Design the open end of a trombone bell, 150 a year.

- Datum: the plane that the rim stands on.
- Upper edge: brazed to the bell's stem 57 mm above the datum. The stem is 78 mm across inside, its wall is 0.6 mm thick and leans about 26° to the axis.
- Rim: 216 mm over everything, to suit the case ring.
- A hoop of 3 mm brass wire, 211.8 mm across its centre line and centred 2.1 mm above the datum, stiffens the edge. The flare has to hold it for good.
- Loads: the trombone's whole bell section, 1.3 kg, rests on the rim, and the edge gets knocked in use.
- Hands touch it, so no sharp edge may show.

The shape is round, shallow and wide, which suits spinning from a disc. I use C260 brass because it stretches well, and anneal it between three stages. The bottom by which the disc is clamped is faced off to open the throat.

The wall is 0.6 mm, the same as the stem's, so the brazed seam can be rolled flush on both sides. The curve leaves the stem at the stem's own slope and flattens steadily until, at the rim, it lies 27° from the datum plane.

The edge is then rolled outward and back over the wire through 290°. The curl is 2.1 mm in outside radius, 1.5 mm of wire plus the sheet, which brings the rim to 216 mm. The opening left between the raw edge and the back of the flare is under 1 mm, so the 3 mm wire can't escape. The raw edge ends up behind the rim, and the instrument stands on a smooth round.

CAD program (FreeCAD, mm):

```python
"""Bell flare, finished, with its edge rolled for the wire."""

import math

import FreeCAD as App
import Part
from FreeCAD import Vector

MAIN_LAP = 9.5
BELL_D, BELL_WALL, RIM_WIRE = 216, 0.6, 3
BELL_JOINT = 494
STEM_LENGTH = 430  # along the wall, from the ferrule to the brazed seam with the flare
BELL_BORE = [(9.9, BELL_JOINT - MAIN_LAP), (11.4, 415), (14.1, 325), (17.4, 237), (22.6, 146), (27.6, 99),
             (32.6, 75), (42.5, 51), (54, 36), (68, 23.5), (86, 10.5)]
RIM_SLOPE, RIM_CURL = 27, 290  # degrees
RIM_R = RIM_WIRE / 2 + BELL_WALL
RIM_CENTRE = Vector(BELL_D / 2 - RIM_R, 0, RIM_R)


def rim_point(radius, turn):
    """A point of the rim, so many degrees round from where it starts."""
    angle = math.radians(turn - 90 - RIM_SLOPE)
    return RIM_CENTRE + Vector(math.cos(angle), 0, math.sin(angle)) * radius


def spline(points, tangents):
    """An edge through the points, with the given tangents at its two ends."""
    curve = Part.BSplineCurve()
    curve.interpolate(Points=points, InitialTangent=tangents[0], FinalTangent=tangents[1])
    return curve.toShape()


def bell_curve():
    """The line of the mandrel, from the ferrule to where the rim starts."""
    slope = math.radians(RIM_SLOPE)
    points = [Vector(r, 0, z) for r, z in BELL_BORE] + [rim_point(RIM_R, 0)]
    return spline(points, [Vector(0, 0, -1), Vector(math.cos(slope), 0, -math.sin(slope))])


def bell_wall(start, end, wall):
    """The inside (wall 0) or outside of the bell, between two lengths along it: points and end tangents."""
    curve = bell_curve()
    places = [curve.getParameterByLength(start + (end - start) * k / 30) for k in range(31)]
    points = []
    for u in places:
        tangent = curve.tangentAt(u)
        points.append(curve.valueAt(u) + Vector(-tangent.z, 0, tangent.x) * wall)
    return points, [curve.tangentAt(places[0]), curve.tangentAt(places[-1])]


bell_length = bell_curve().Length
inside, inside_tangents = bell_wall(STEM_LENGTH, bell_length, 0)
outside, outside_tangents = bell_wall(STEM_LENGTH, bell_length, BELL_WALL)
outside_r = RIM_R - BELL_WALL
rim_start = rim_point(RIM_R, RIM_CURL)
rim_end = rim_point(outside_r, RIM_CURL)

profile = Part.Wire([
    spline(inside, inside_tangents),
    Part.Arc(inside[-1], rim_point(RIM_R, RIM_CURL / 2), rim_start).toShape(),
    Part.LineSegment(rim_start, rim_end).toShape(),
    Part.Arc(rim_end, rim_point(outside_r, RIM_CURL / 2), outside[-1]).toShape(),
    spline(outside, outside_tangents),
    Part.LineSegment(outside[0], inside[0]).toShape(),
])
result = Part.Face(profile).revolve(Vector(0, 0, 0), Vector(0, 0, 1), 360)
Part.show(result)
```
